- Drives the hollow input of a robot's first-axis reducer from a motor beside it. 400 a year.
- Datum: the input's end face, 165.8 mm across. It has a 115 mm spigot 4 mm high and six M8 threads on a 146 mm circle.
- The pinion has 22 teeth of module 3 and 20°. Its axis is 144 mm away, and its teeth reach from 6 to 36 mm above the datum. It pushes with up to 2.3 kN.
- A fixed cable tube, 92 mm across, passes through the middle. A ball bearing of 90 × 115 × 13 on it, from 23 to 36 mm, steadies this part.
- The room is 244 mm across, with its roof at 41 mm.
- The mesh needs 0.32 mm of backlash, half of it from each side.
- It runs in grease, at up to 1,200 rpm.

The centre distance fixes the teeth: 2 × 144 / 3 − 22 = 74. They are 28 mm wide, 1 mm inside the pinion's at each end, so their full width always works.

I turn the blank from 16MnCr5, hob it and case-harden it. The flanks stay unground, and the backlash allows for their growth. Only the bore is ground. It is one straight 115 mm bore that fits both the input's spigot and the bearing's outer ring, so the two run true to each other.

A 166 mm hub, 7 mm high, stands on the input's face and lifts the teeth to the pinion's level. Six M8 screws sit in counterbores 13 mm deep, which keeps their heads below the gear's face. A low rim 126 mm across rises 1 mm past the teeth, so that the bearing is held over its whole width.

CAD program (build123d, mm):

```python
"""Centre gear. z = 335 is the input's end face, from which the brief measures; z points up, toward the bearing."""

import math
from typing import NamedTuple
from build123d import *

ADD, CUT = Mode.ADD, Mode.SUBTRACT
PITCH = {4: 0.7, 5: 0.8, 6: 1, 8: 1.25, 10: 1.5, 12: 1.75, 16: 2, 20: 2.5, 24: 2, 30: 2}  # ISO 261; M24 and M30 are fine
TAP_DRILL = {4: 3.3, 5: 4.2, 6: 5, 8: 6.8, 10: 8.5, 12: 10.2, 16: 14, 20: 17.5, 24: 22, 30: 28}
CLEARANCE = {4: 4.5, 5: 5.5, 6: 6.6, 8: 9, 10: 11, 12: 13.5, 16: 17.5, 20: 22}  # ISO 273, medium
COUNTERBORE = {5: 10, 6: 11, 8: 15, 10: 18, 12: 20, 16: 26, 20: 36}
LEAD_IN = 0.5  # chamfer on shaft ends and at the mouths of seats
SNUG = 0.015


def along_z(x=0, y=0):
    return Plane((x, y, 0), x_dir=(1, 0, 0), z_dir=(0, 0, 1))


Z = along_z()


def facing(plane, height, way=1, spot=(0, 0)):
    """The plane at that height and spot, looking up (1) or down (-1)."""
    return Plane(plane.from_local_coords((*spot, height)), x_dir=plane.x_dir, z_dir=plane.z_dir * way)


def polar(radius, angle):
    return radius * math.cos(math.radians(angle)), radius * math.sin(math.radians(angle))


def ring(circle, count, start=0):
    return [polar(circle / 2, start + 360 * k / count) for k in range(count)]


class Holes(NamedTuple):
    """Drilled holes from the face at that height, which looks up (way 1) or down. With thread: tapped M d so deep."""
    plane: Plane
    height: float
    way: int
    spots: list
    d: float
    depth: float
    thread: float = 0
    flat: bool = False
    reamed: bool = False
    fine: float = 0  # the pitch of a fine or pipe thread

    @property
    def pitch(self):
        return self.fine or PITCH[self.d]

    @property
    def core(self):
        return round(self.d - self.fine, 1) if self.fine else TAP_DRILL[self.d] if self.thread else self.d


def tapped(plane, height, way, spots, d, thread, depth=0):
    return Holes(plane, height, way, spots, d, depth or thread + math.ceil(3 * PITCH[d]), thread)


class Screws(NamedTuple):
    """A set of cap screws through the joint face at that height. grip: from there to under the heads; sink: counterbore."""
    body: str
    plane: Plane
    height: float
    way: int
    spots: list
    d: int
    length: int
    grip: float
    sink: float = 0

    @property
    def taps(self):
        return tapped(self.plane, self.height, self.way, self.spots, self.d, math.ceil(self.length - self.grip + 2 * PITCH[self.d]))

    @property
    def clears(self):
        top = self.grip + self.sink
        return Holes(self.plane, self.height + self.way * top, self.way, self.spots, CLEARANCE[self.d], top + 1)

    @property
    def sinks(self):
        return self.clears._replace(d=COUNTERBORE[self.d], depth=self.sink, flat=True)

    @property
    def own(self):
        """The same set in the coordinates of a piece that stands on its plane."""
        return self._replace(plane=Z)


class Turned(NamedTuple):
    """A turned section from start: (diameter, up to z) for each step of the outside and of the bore."""
    start: float
    outside: list
    bore: list = []


class Teeth(NamedTuple):
    """Involute teeth of 20 degrees, from z0 to z1, one of them on +x. backlash: this gear's half of the mesh's."""
    module: float
    count: int
    z0: float
    z1: float
    backlash: float


J1_BACKLASH = 0.32  # of which the pilots' play can take 0.10, growth in hardening 0.10 and run-out 0.07
J1_GEAR = Teeth(3, 74, 342, 370, J1_BACKLASH / 2)
CENTRE_GEAR = Turned(335, [(166, J1_GEAR.z0), (228, J1_GEAR.z1), (126, 371)], [(115 - SNUG, 371)])
CENTRE_GEAR_SCREWS = Screws("centre gear", Z, 335, 1, ring(146, 6), 8, 35, 22, 13)


def trace(corners):
    """The lines (a, b) and arcs (a, middle, b) round corners (u, v) or (u, v, radius)."""
    turns = []
    for before, corner, after in zip([corners[-1], *corners], corners, [*corners[1:], corners[0]]):
        at, radius = Vector(*corner[:2]), corner[2] if len(corner) > 2 else 0
        if not radius:
            turns.append((at,))
            continue
        a, b = (Vector(*before[:2]) - at).normalized(), (Vector(*after[:2]) - at).normalized()
        half = math.acos(a.dot(b)) / 2
        turns.append((at + a * radius / math.tan(half), at + (a + b).normalized() * radius * (1 / math.sin(half) - 1), at + b * radius / math.tan(half)))
    runs = []
    for turn, following in zip(turns, [*turns[1:], turns[0]]):
        runs += [turn] * (len(turn) == 3) + [(turn[-1], following[0])] * ((turn[-1] - following[0]).length > 1e-6)
    return runs


def wire_along(runs):
    return Wire([Edge.make_line(*run) if len(run) == 2 else Edge.make_three_point_arc(*run) for run in runs])


def outline(corners):
    return wire_along(trace(corners))


def spun(section):
    return Solid.revolve(Plane.XZ * Face(outline(section)), 360, Axis.Z)


def spin(plane, section, mode=ADD):
    """A section of corners (radius, height) revolved about the plane's normal."""
    add(plane * spun(section), mode=mode)


def drill(*sets):
    tools = {False: [], True: []}
    for h in sets:
        r = h.core / 2
        mouth = [(h.d / 2, 0.5), (h.d / 2, -h.thread), (r, -h.thread)] if h.thread else [(r, 0.5)]
        hole = spun([(0, 0.5), *mouth, (r, -h.depth), (0, -h.depth - 0.6 * r * (not h.flat))])
        tools[h.flat] += [facing(h.plane, h.height, h.way, spot) * hole for spot in h.spots]
    for batch in filter(None, tools.values()):
        add(batch, mode=CUT)


def contour(start, steps, sign, ends=(True, True)):
    """Corners (radius, z) of a stepped outside (sign 1) or bore (-1), with a lead-in on each edge that is seen from an end."""
    corners, sizes = [], [sign * d / 2 for d, _ in steps]
    for k, (d, end) in enumerate(steps):
        r, begin, long = d / 2, steps[k - 1][1] if k else start, end - (steps[k - 1][1] if k else start) > 3 * LEAD_IN
        first, last = (long and free and all(sizes[k] > size + 1.5 * LEAD_IN for size in others) for others, free in zip((sizes[:k], sizes[k + 1:]), ends))
        corners += [(r - sign * LEAD_IN, begin), (r, begin + LEAD_IN)] if first else [(r, begin)]
        corners += [(r, end - LEAD_IN), (r - sign * LEAD_IN, end)] if last else [(r, end)]
    return corners


def contours(t):
    return contour(t.start, t.outside, 1), contour(t.start, t.bore, -1, (True, bool(t.bore) and t.bore[-1][1] == t.outside[-1][1]))


def turn(outside, inside):
    blind = not inside or inside[-1][1] < outside[-1][1]
    axis = [(0, outside[-1][1]), (0, (inside[-1] if inside else outside[0])[1])] * blind
    spin(Z, outside + axis + inside[::-1])


def half_tooth(module, count, backlash, radius):
    """Half the angle, in degrees, that an involute tooth fills at that radius."""
    pressure, pitch = math.radians(20), module * count / 2
    here = math.acos(min(1, pitch * math.cos(pressure) / radius))
    return math.degrees((math.pi * module / 2 - backlash) / (2 * pitch) + math.tan(pressure) - pressure - math.tan(here) + here)


def flank_radii(t, root, tip):
    """Root, foot of the involute, middle and tip."""
    foot = t.module * t.count / 2 * math.cos(math.radians(20))
    foot = foot if foot - root > 0.2 else root
    return root, foot, (foot + tip) / 2, tip


def hob(t):
    pitch = t.module * t.count / 2
    root, foot, _, tip = radii = flank_radii(t, pitch - 1.25 * t.module, pitch + 1.05 * t.module)
    left, right = ([Vector(*polar(r, way * (180 / t.count - half_tooth(t.module, t.count, t.backlash, r)))) for r in radii] for way in (1, -1))
    edges = [Edge.make_three_point_arc(*flank[1:]) for flank in (left, right)] + [Edge.make_line(left[0], right[0])]
    edges += [Edge.make_three_point_arc(left[3], (tip + 0.3, 0), right[3])] + [Edge.make_line(*flank[:2]) for flank in (left, right) if foot > root]
    gap = Solid.extrude(Face(Wire.combine(edges)[0]), (0, 0, t.z1 - t.z0))
    add([Pos(0, 0, t.z0) * Rot(0, 0, (k + 0.5) * 360 / t.count) * gap for k in range(t.count)], mode=CUT)


with BuildPart() as gear:
    turn(*contours(CENTRE_GEAR))
    drill(CENTRE_GEAR_SCREWS.clears, CENTRE_GEAR_SCREWS.sinks)
    hob(J1_GEAR)

result = gear.part
```
